Four equal leaves carry a vibrating track and are its only guide. The track and all that moves with it weigh 0.58 kg and should ring at 55 Hz.

Each leaf is clamped at both ends, so that its ends stay parallel. From the lower stop, where its end butts, the first clamp covers 0 to 16 mm, the free span runs to 67.1 mm, and the second clamp covers the rest up to the other stop at 83.1 mm. Both clamps are 22 mm wide. Two M4 screws, 11 mm apart, pass through the middle of each.

The track swings 0.25 mm each way in use and 0.64 mm when knocked, for 4,000 hours a year over five years. The room is dry. We need 1,200 leaves a year.

Ringing at 55 Hz takes 0.58 × (2π × 55)² = 69 N/mm, or 17.3 N/mm from each leaf. With the ends held parallel the rate is E b t³ / L³. At the clamps' full width of 22 mm and a span of 51.1 mm, that gives t = 0.8 mm, a stock strip size.

Stress at the clamp is 3 E t δ / L²: 47 MPa in use and 121 MPa at a knock. That is low for hardened spring steel, as it must be for some four thousand million swings.

The leaf is a plain strip, 83.1 × 22 mm, laser cut along the grain. The free span has no hole, notch or change of width where a crack could start. The 4.5 mm screw holes lie wholly under the clamps. Corners have a 1 mm radius, and tumbling rounds the cut edges. The finish is blackening, since plating could make hard strip brittle.

The part in CadQuery (millimetres):

```python
"""Leaf spring. x counts from the middle of the first clamp, 8 mm along from the lower stop."""

from math import cos, radians
import cadquery as cq

CLEAR = {3: 3.4, 4: 4.5, 5: 5.5}
CORNER_R = 1
LEAN = 20
RISE = 48
DRIVE_W = 22
LEAF_T = 0.8
CLAMP_L = 16
CLAMP_PITCH = 11
FREE_L = RISE / cos(radians(LEAN))
SIDES = (-1, 1)


length = FREE_L + 2 * CLAMP_L
thickness = LEAF_T
stations = (0, FREE_L + CLAMP_L)

result = (
    cq.Workplane("XY")
    .moveTo((length - CLAMP_L) / 2, 0)
    .rect(length, DRIVE_W)
    .extrude(thickness)
    .edges("|Z")
    .fillet(CORNER_R)
    .faces(">Z")
    .workplane(origin=(0, 0, 0))
    .pushPoints([(x, s * CLAMP_PITCH / 2) for x in stations for s in SIDES])
    .hole(CLEAR[4])
)
```
